- Front cover over the hinge of a tilting monitor; keeps fingers out of springs and stops. No load but a hand.
- Datum: hinge axis; x forward, y along the axis, z up, mm.
- Inside: a steel upright with cheeks to y ±39, rounded 9 mm about the axis, and a web from x -15 to -12.5. A 60 mm wide tongue of the web rises through the top to z 12.
- 18 mm washers stand on the outside of each cheek, from y 39 to 42.5. They are in place before the cover goes on from the front.
- Shaft heads reach inward to y ±12.5.
- Two 3.5 mm tapping screws from the front, at y ±6, z -5, enter bosses of a rear cover that end at x -2.
- Outside: the head's plate swings past 12 mm from the axis, its ears at y ±42.5.
- Below, it sits in a notch 84 mm wide with its floor at z -31.6. Leads pass forward there, 40 mm wide.
- Moulds have no lifters. 20,000 a year.

The cover has to fit between the cheeks and a head that swings close by, so its walls are thin: 1.6 mm of ABS. The outside is 82.8 mm wide, 1.1 mm clear of each ear. The front and top stand 11.3 mm from the axis, 0.7 mm inside the swinging plate, and the top front edge is rounded about the axis to stay there.

It is a box open at the rear and the bottom, so it pulls straight off its core. Slots in both sides run out to the rear edge and let it slide over the washers with 0.3 mm to spare. A 61 mm notch in the top clears the tongue.

The two screws sit in wells between the shaft heads. The wells seat the screw heads at x -0.4, out of the plate's way. An arch in the lower front edge, 40 mm wide and 8 mm high, forms the top of the leads' opening.

CAD program (FreeCAD, mm):

```python
"""Neck cover."""

import math

import FreeCAD as App
import Part
from FreeCAD import Vector

DRAFT = 1
TAPPING_CLEAR = 3.9
STEEL = 2.5
WASHER_D = 18
WEB_X = -15
TONGUE_W = 60
LEAD_WAY = 40
NECK_R = 11.3
NECK_W = 82.8
NECK_DROP = 31
NECK_WALL = 1.6
NECK_EDGE = 2.5
NECK_ARCH = 8
NECK_SCREWS, NECK_BOSS_X, NECK_WELL = [(-6, -5), (6, -5)], -2, 7.6  # y and z; where the back's bosses meet the cover's wells


def neck_body(wall=0.0):
    r = NECK_R - wall
    y = NECK_W / 2 - wall
    bottom = -NECK_DROP - wall
    inset = (r - WEB_X) * math.tan(math.radians(0.6))
    # the wedge narrows along its own y; turned so that its x, y, z run along z, x, y
    body = Part.makeWedge(
        bottom, WEB_X, -y, -y + inset, bottom + inset,
        r, r, y, y - inset, r - inset,
    )
    body.Placement = App.Placement(Vector(0, 0, 0), App.Rotation(Vector(1, 1, 1), 240))
    front_top = max(body.Edges, key=lambda e: e.CenterOfMass.x + e.CenterOfMass.z)
    body = body.makeFillet(r - 0.3, [front_top])
    if not wall:  # room for the bends of the mount plate's ears
        faces = sorted(body.Faces, key=lambda f: f.CenterOfMass.y)
        edges = [
            e for side in (faces[0], faces[-1]) for e in side.Edges
            if e.CenterOfMass.x > WEB_X + 0.01
        ]
        body = body.makeFillet(NECK_EDGE, edges)
    return body


def neck_wells(wall=0.0):
    """The wells for the neck's screws, which open to the front, under the screen. With wall: what stands round them inside."""
    x = NECK_BOSS_X + NECK_WALL - wall
    r = NECK_WELL / 2 + 0.7 * wall
    depth = NECK_R - NECK_BOSS_X
    r_front = r + depth * math.tan(math.radians(DRAFT))
    return [
        Part.makeCone(r, r_front, depth, Vector(x, y, z), Vector(1, 0, 0))
        for y, z in NECK_SCREWS
    ]


outer, inner = neck_body(), neck_body(NECK_WALL).cut(neck_wells(NECK_WALL))
cover = outer.cut(inner).cut(neck_wells())

# slots for the friction washers
y = NECK_W / 2 - 2 * NECK_WALL
top = Vector(0, y, WASHER_D / 2 + 0.3)
bottom = Vector(0, y, -WASHER_D / 2 - 0.3)
arc = Part.Arc(top, Vector(WASHER_D / 2 + 0.3, y, 0), bottom).toShape()
lines = Part.makePolygon([
    bottom,
    Vector(WEB_X, y, -WASHER_D / 2 - 0.5),
    Vector(WEB_X, y, WASHER_D / 2 + 0.5),
    top,
])
slot = Part.Face(Part.Wire([arc] + lines.Edges)).extrude(Vector(0, 4 * NECK_WALL, 0))
cover = cover.cut(slot).cut(slot.mirror(Vector(0, 0, 0), Vector(0, 1, 0)))

# notch for the upright's tongue
notch = Part.makeBox(
    STEEL, TONGUE_W + 1, 4 * NECK_WALL,
    Vector(WEB_X, -(TONGUE_W + 1) / 2, NECK_R - 2 * NECK_WALL),
)
cover = cover.cut(notch)

# the top of the leads' opening
lead_way = Part.makeBox(
    NECK_R, LEAD_WAY, 2 * NECK_ARCH,
    Vector(0, -LEAD_WAY / 2, -NECK_DROP - NECK_ARCH),
)
lead_way = lead_way.makeFillet(
    NECK_ARCH - 1, [e for e in lead_way.Edges if e.BoundBox.XLength > 1]
)
cover = cover.cut(lead_way)

screw_holes = [
    Part.makeCylinder(TAPPING_CLEAR / 2, NECK_WALL, Vector(NECK_BOSS_X, y, z), Vector(1, 0, 0))
    for y, z in NECK_SCREWS
]
cover = cover.cut(screw_holes)

result = cover.removeSplitter()
Part.show(result)
```
